This part closes the underside of a small servo and keeps what hangs inside from dropping. Datum: middle of the footprint, z = 0 at the servo's floor.
- Case above: rim at z 2.0, 35.8 x 15.3 mm outside, walls 1.05 mm.
- Four 1.6 mm screws from below on 32.2 x 11.7 mm, heads 2.8 x 0.8 mm, none standing below the floor.
- Motor at x -9.55: end face 11.6 mm across at z 1.3, with a 4.5 mm tail down to z 0.9. It must not slip down off pegs 0.6 mm long.
- Circuit board: 17.2 x 12.7 mm, centred at x 5.5, underside at z 7.5, seated from above near x -1.5 and 12 at both long sides; parts hang from its middle.
- Lead's rubber grommet, in a notch in the case's end wall at x 17.9, open at the rim: neck 6.0 mm wide, down to z 1.8 when free, for the cover to squeeze by 0.2 mm; inner flange 7.0 mm wide, x 15.85 to 16.75, down to z 1.4.
- Dry dust; hand assembly; 200,000 a year.

Only 1.3 mm lies between the motor's end and the outside, so the cover is a shallow tray with a 1.0 mm floor. A 0.2 mm well clears the motor's tail. Round it, three pads reach z 1.25, so the motor can drop 0.05 mm at most and stays on its pegs.

Four tabs rise to z 7.3, 0.2 mm under the board, opposite its seats. They trap the board without screws, and as they run close inside the long walls they also locate the cover. Chamfered tips help the hand find the way in. A short lip does the same job at the motor end. The lead's end has none: there the plain rim closes the notch and squeezes the grommet.

The screw heads sit in corner notches at z 0.95, which leaves them 0.15 mm inside the floor and 1.05 mm of plastic under each head. I mould it in glass-filled PBT for stiff tabs and flanges; it draws straight.

CAD program (CadQuery, mm):

```python
"""Bottom cover."""

import cadquery as cq

LENGTH, WIDTH = 35.8, 15.3
WALL, DRAFT = 1.05, 0.5
LOWER_SEAM = 2.0
FIT = 0.05
LEAD_IN = 0.3
RIB = 0.9
CASE_CORNER, FLOOR, FLOOR_ROUND = 1.3, 1.0, 0.6
DECK_Z, DECK_THICK = 15.1, 0.8
LIP_HEIGHT, LIP_THICK, END_LIP = 0.8, 0.8, 6.0
BOARD_RIB_X, TAB_LENGTH, BOARD_PLAY = (-1.5, 12.0), 3.0, 0.2
MOTOR_WELL_D, MOTOR_WELL, MOTOR_PAD_D, MOTOR_PAD_R = 5.5, 0.2, 1.6, 4.6
SCREW_PITCH, HEAD_NOTCH_R, HEAD_SEAT_Z = (32.2, 11.7), 1.5, 0.95
CLEAR_D = 1.8
OUTPUT_X = 6.5
OUTPUT_CENTRES = 8.65
MOTOR_CENTRES = 7.4
MIDDLE_X = OUTPUT_X - OUTPUT_CENTRES
MOTOR_X = MIDDLE_X - MOTOR_CENTRES
UNDER_DECK = DECK_Z - DECK_THICK
MOTOR_CAN = 11.7
MOTOR_CAP = 1.3
MOTOR_END_Z = UNDER_DECK - MOTOR_CAN - MOTOR_CAP
BOARD_Z = 7.5


def level(z):
    return cq.Workplane("XY", origin=(0, 0, z))


def corner_blocks(z, height, radius):
    """Four blocks that run out from the screws to the corners of the case."""
    return (
        level(z)
        .rarray(SCREW_PITCH[0] + 2 * radius, SCREW_PITCH[1] + 2 * radius, 2, 2)
        .rect(4 * radius, 4 * radius)
        .extrude(height)
        .edges("|Z")
        .fillet(radius)
    )


def room(z, height, inset, boss):
    """The inside of the case, between its walls and the four screw bosses."""
    return (
        level(z)
        .rect(LENGTH - 2 * inset, WIDTH - 2 * inset)
        .extrude(height)
        .cut(corner_blocks(z, height, boss))
    )


inner_x, inner_y = LENGTH / 2 - WALL, WIDTH / 2 - WALL
outline = cq.Sketch().rect(LENGTH, WIDTH).vertices().fillet(CASE_CORNER)
cover = (
    level(LOWER_SEAM)
    .placeSketch(outline)
    .extrude(-LOWER_SEAM, taper=2 * DRAFT)
    .faces("<Z")
    .edges()
    .fillet(FLOOR_ROUND)
    .cut(room(FLOOR, LOWER_SEAM - FLOOR, WALL + FIT, HEAD_NOTCH_R + LIP_THICK))
)

# room for the motor's tail, and three pads that keep the motor on its pegs
motor = level(FLOOR).center(MOTOR_X, 0)
well = motor.circle(MOTOR_WELL_D / 2).extrude(-MOTOR_WELL)
pads = (
    level(FLOOR)
    .center(MOTOR_X, 0)
    .polarArray(MOTOR_PAD_R, 0, 360, 3)
    .circle(MOTOR_PAD_D / 2)
    .extrude(MOTOR_END_Z - FIT - FLOOR)
)
cover = cover.cut(well).union(pads)

# corner notches for the screw heads
screw_holes = level(0).rarray(*SCREW_PITCH, 2, 2).circle(CLEAR_D / 2).extrude(LOWER_SEAM)
cover = cover.cut(corner_blocks(0, HEAD_SEAT_Z, HEAD_NOTCH_R)).cut(screw_holes)

# four tabs locate the cover and trap the board under its seats; a lip locates the motor end
tab_y = inner_y - FIT - RIB / 2
tabs = (
    level(FLOOR)
    .pushPoints([(x, y) for x in BOARD_RIB_X for y in (-tab_y, tab_y)])
    .rect(TAB_LENGTH, RIB)
    .extrude(BOARD_Z - BOARD_PLAY - FLOOR, taper=DRAFT)
)
lip = (
    level(FLOOR)
    .center(-inner_x + FIT + LIP_THICK / 2, 0)
    .rect(LIP_THICK, END_LIP)
    .extrude(LOWER_SEAM + LIP_HEIGHT - FLOOR)
)
cover = cover.union(tabs).union(lip)
cover = cover.faces(">Z").edges(">Y or <Y").chamfer(LEAD_IN)

result = cover
```
